- Under a drone's battery floor a landing bow is held by four M6 countersunk bolts, whose heads are on the floor's upper side. This piece keeps them from pulling through.
- Floor: birch plywood, 6 mm thick.
- Datum: the bow's centre on the floor's top. Bolts at 12 mm forward, 40 mm to each side, and 12 mm aft, 70 mm to each side.
- Load: with 1,130 N on one foot, 320 mm out, the furthest bolt pulls with about 1,100 N.
- Room: batteries rest 6 mm above the floor, and a 1 mm rubber strip must go between. Foam pads end 31 mm ahead and begin 73 mm aft; walls stand 113 mm to each side.
- It can be glued to the floor.
- 40 a year.

A 13.4 mm bolt head straight on the plywood would press its ring of 107 mm² with 1,100 / 107 = 10 MPa, and a countersink would eat up half the floor. A metal plate spreads this pull.

Height settles the thickness: 6 mm less 1 mm of rubber leaves 5 mm. The 90° countersinks are 13.5 mm wide, so the heads lie flush under the batteries. They go 3.5 mm deep and leave 1.5 mm of full-size hole below.

The plate is 54 x 210 mm with 8 mm corners. That stays within the pads and walls and puts at least 8 mm of metal outside every countersink. A 34 mm hole in the middle, clear of the bolts, saves 12 g. The plate is bonded to the floor.

6061-T6 is light and strong enough. A flat outline with holes is laser-cut, then countersunk.

The model, in build123d:

```python
"""Gear plate. Bonded on the floor: it takes the heads of the bow's bolts and spreads their pull.

Drawn in the drone's own frame, x aft and z up: the bow's centre on the floor's top is at x = 465, y = 0, z = 259.
"""

from build123d import *

GEAR_X = 465
PLY = 6
CLEAR = {3: 3.4, 4: 4.5, 5: 5.5, 6: 6.6}  # clearance holes
FLOOR_Z = 253
PAD = (44, 210, 6)
BOW_BOLTS, BOW_SINK = [(GEAR_X - 12, 40), (GEAR_X + 12, 70)], 13.5  # staggered, so that no section has two holes
GEAR_PLATE = (54, PAD[1], 5)


def pairs(points):
    """Each point (x, y, ...) with its mirror image; one on the centre line stands once."""
    return [(p[0], s * p[1], *p[2:]) for p in points for s in ((-1, 1) if p[1] else (1,))]


def cut_holes(points, d):
    return [Pos(*p) * Face(Wire.make_circle(d / 2)) for p in points]


with BuildPart() as plate:
    with BuildSketch(Plane.XY.offset(FLOOR_Z + PLY)):
        with Locations((GEAR_X, 0)):
            RectangleRounded(*GEAR_PLATE[:2], 8)
        add(cut_holes([(GEAR_X, 0)], 34), mode=Mode.SUBTRACT)
    extrude(amount=GEAR_PLATE[2])
    with Locations(*[(x, y, FLOOR_Z + PLY + GEAR_PLATE[2]) for x, y in pairs(BOW_BOLTS)]):
        CounterSinkHole(CLEAR[6] / 2, BOW_SINK / 2, counter_sink_angle=90)

result = plate.part
```
